- Closes a drive port of a submerged motor box, and holds the output shaft's bearing and seal.
- Datum: shaft axis, port's mouth face z = 0, outward positive; mm.
- Port: bore 43.1 at depth; O-ring 43 x 2 in an open groove 46.2 across, z -3 to 0. Three 3.3 pilot holes on radius 32, at 30, 150 and 270 degrees.
- A loose motor plate, 42.8 across, has its outer face at z -11 and must be held down. Screw heads on it reach z -8.6, radius 17.
- Ball bearing 12 x 21 x 5 against a shaft step at z -2.2; lip seal 12 x 22 x 7 outside it. A pinion's hub starts at z 13.5.
- Gear force 96 N, 40 outboard of the bearing, steadied 13 inboard: up to 390 N on the bearing.
- Pool water at 3 m. 60,000 a year.

Bearing and seal must share one axis, so both sit in a single hub of one piece. Glass-filled polypropylene is stiff, takes up little water and resists chlorine.

A spigot 43 across enters the port, squeezes the O-ring to 1.6, a fifth of its section, and ends at z -11 on the motor plate. It is hollow, 38 inside, to clear the screw heads. A 2.5 flange with three ears closes the O-ring's groove and takes the screws. Water pressure pushes the housing inward, so the screws need not resist it.

The bearing's seat is 20.95, for a light press. Moulding alone will not hold that, so stock is left and the seat is bored. The 390 N spreads to 3.7 MPa over 21 x 5. A lip with an 18.6 hole stops the bearing on one side and the seal on the other. The hub is 27 across, which leaves 3 round the bearing and 2.5 round the seal, and ends at z 11.9, clear of the pinion.

CAD program (CadQuery, mm):

```python
"""Seal housing. It plugs a port, holds the motor plate down, and carries the output bearing and the lip seal in one hub.
The port's mouth, z = 0 in the brief, lies here at z = 108 (PORT_OUT); outward is positive in both."""

import math
import cadquery as cq

WALL = 2.5
FINE = 0.6
CLEAR_D = 4.7
BOSS_D = 8.4
GEARHEAD_FACE = 95
PLATE_T = 2
SPIGOT_D, PORT_D, PORT_OUT, PORT_SCREW_R, PORT_SCREW_ANGLES = 43, 51, 108, 32, (30, 150, 270)
BEARING_IN, BEARING_D, BEARING_W = 105.8, 21, 5  # 6801
BEARING_SEAT_D = BEARING_D - 0.05  # bored after moulding
SEAL_IN, SEAL_D, SEAL_W = 112.4, 22, 7  # 12 x 22 x 7


def tan(degrees):
    return math.tan(math.radians(degrees))


def turned(*points):
    """Revolves a section of (radius, height) points about z."""
    return cq.Workplane("XZ").polyline(points).close().revolve(360, (0, 0), (0, 1))


def peg(d, tip, root, draft=FINE):
    """A round boss that is d across at its tip and grows toward its root."""
    return turned((0, tip), (d / 2, tip), (d / 2 + abs(root - tip) * tan(draft), root), (0, root))


def bore(d, z0, z1, chamfer_at_z1=0.0):
    lead = math.copysign(chamfer_at_z1, z1 - z0)
    return turned((0, z0), (d / 2, z0), *([(d / 2, z1 - lead)] if lead else []), (d / 2 + abs(lead), z1), (0, z1))


start, end, shoulder = GEARHEAD_FACE + PLATE_T, SEAL_IN + SEAL_W + 0.5, BEARING_IN + BEARING_W

flange = (
    cq.Workplane("XY", origin=(0, 0, PORT_OUT))
    .circle(PORT_D / 2)
    .extrude(WALL)
    .polarArray(PORT_SCREW_R - 4, PORT_SCREW_ANGLES[0], 360, len(PORT_SCREW_ANGLES))
    .slot2D(8 + BOSS_D + 1.6, BOSS_D + 1.6)
    .extrude(WALL)
    .polarArray(PORT_SCREW_R, PORT_SCREW_ANGLES[0], 360, len(PORT_SCREW_ANGLES))
    .circle(CLEAR_D / 2)
    .cutBlind(WALL)
)
spigot = turned(
    (0, start), (SPIGOT_D / 2 - 0.6, start), (SPIGOT_D / 2 - 0.1, start + 1), (SPIGOT_D / 2, PORT_OUT), (0, PORT_OUT)
)

housing = flange.union(spigot).cut(peg(SPIGOT_D - 2 * WALL, PORT_OUT, start))
for tip in (BEARING_IN - 0.5, end):
    housing = housing.union(peg(SEAL_D + 2 * WALL, tip, PORT_OUT + 1))

result = (
    housing
    .cut(bore(BEARING_SEAT_D, shoulder, BEARING_IN - 0.5, 0.5))
    .cut(bore(SEAL_D, SEAL_IN, end, 0.5))
    .cut(bore(BEARING_D - 2.4, shoulder, SEAL_IN))
)
```
